The sharpener's control box hangs on the frame at its rear and leans 15° down towards the user. Without something under its front edge it would spring when a finger presses the panel, with up to 30 N. Design that prop; 20 a year are needed.

The box's underside has a recess for it, 29.4 mm wide, 9.4 mm up the slope and 0.6 mm deep. Measure from the recess's front left corner. An M3 × 8 screw comes down through the floor 18.2 mm to the right and 5.2 mm up the slope, and reaches 6.6 mm past the recess's floor.

At the recess's front edge the underside is 11.1 mm above the bench, measured upright, and it rises to the rear at 15°. The bench may be wet.

The recess locates the prop and keeps it from turning, so one screw holds it. The top is 29 × 9 mm, with 0.2 mm of play a side.

The sole is cut at 15° to the top, so that it lies flat on the bench. The front face splays forward on the way down, which lengthens the sole from about 9 to 12 mm and puts support further under the pressing finger. Two hollow blends narrow the toe to about 21 mm. On some 300 mm², 30 N is only 0.1 MPa, so strength decides nothing here.

The screw runs in a brass insert, in a hole 7.5 mm deep from the top; the foot is about 13 mm high there.

It is a PETG print that stands on the face that meets the box. That face comes out flat, and the slanted sole needs no support.

The model, in build123d:

```python
"""Box foot, drawn in its place under the box.

x runs to the right, y up the slope and z square to the panel, from the panel's rear left corner.
The recess's front left corner is at x = 4.8, y = -76.2, and its floor at z = -23.4.
"""

from build123d import *

EDGE = 1  # how far below the box's underside the front face starts to splay
FINE = 0.5  # broken edges of the sole
UP = (0, 0, 1)
CUT = Mode.SUBTRACT


def length(span):
    return span[1] - span[0]


def facing(point, way):
    """A place whose z axis points along way."""
    return Location(Plane(origin=point, z_dir=way))


def prism(axis, outline, span, edge=0, mode=Mode.ADD):
    """An outline in the two other coordinates, extruded over a span of the axis."""
    plane = {"x": Plane.YZ.offset(span[0]), "y": Plane.XZ.offset(-span[1]), "z": Plane.XY.offset(span[0])}[axis]
    with BuildPart(mode=Mode.PRIVATE) as bar:
        with BuildSketch(plane):
            Polygon(*outline, align=None)
        extrude(amount=length(span), dir=plane.z_dir)
        if edge:
            chamfer(bar.edges(), edge)
    add(bar.part, mode=mode)


def turned(profile, place=Location(), mode=Mode.ADD):
    """A half section of (radius, height) points, revolved about the z axis of place."""
    with BuildPart(mode=Mode.PRIVATE) as body:
        with BuildSketch(Plane.XZ):
            Polygon(*profile, align=None)
        revolve(axis=Axis.Z)
    with Locations(place):
        add(body.part, mode=mode)


def bore(point, way, d, depth, lead=0):
    """A hole from point on a face that looks along way."""
    mouth = [(d / 2 + lead, 0), (d / 2, -lead)] if lead else [(d / 2, 0)]
    turned([(0, 0), *mouth, (d / 2, -depth), (0, -depth)], facing(point, way), CUT)


def insert_hole(point, way, d, depth):
    """The hole of a heat-set insert."""
    bore(point, way, d + 1, depth)


def slot(point, turn, travel, width, span):
    """An upright slot through a span of z."""
    with BuildSketch(Plane.XY.offset(span[0]), mode=Mode.PRIVATE) as plan:
        with Locations(point):
            SlotCenterToCenter(travel, width, rotation=turn)
    extrude(plan.sketch, amount=length(span), mode=CUT)


BOX_AT, BOX_LEAN = (-53, -11.2, 54), 15
BOX = Pos(BOX_AT) * Rot(BOX_LEAN, 0, 0)
BOX_DEEP = 24
BOX_FOOT_X, BOX_FOOT_Y = (5, 34), (-76, -67)
FOOT_BLEND, FOOT_TOE = 4.5, -81  # the toe narrows in two hollow blends: radius, and their centres' place
FOOT_SCREW = (23, -71)
FOOT_RECESS, FOOT_SPLAY = 0.6, 7

bench, (y0, y1) = Plane(BOX.inverse()), BOX_FOOT_Y
with BuildPart() as foot:
    prism("x", [(y0, FOOT_RECESS - BOX_DEEP), (y0, -BOX_DEEP - EDGE), (y0 - FOOT_SPLAY, -2 * BOX_DEEP), (y1, -2 * BOX_DEEP),
                (y1, FOOT_RECESS - BOX_DEEP)], BOX_FOOT_X)
    for x in BOX_FOOT_X:
        slot((x, FOOT_TOE - FOOT_BLEND), 90, 2 * FOOT_BLEND, 2 * FOOT_BLEND, (-2 * BOX_DEEP, 0))
    split(bisect_by=bench)
    chamfer(foot.faces().sort_by(Axis.Z)[0].edges(), FINE)
    insert_hole((*FOOT_SCREW, FOOT_RECESS - BOX_DEEP), UP, 3, 7.5)

result = foot.part
```
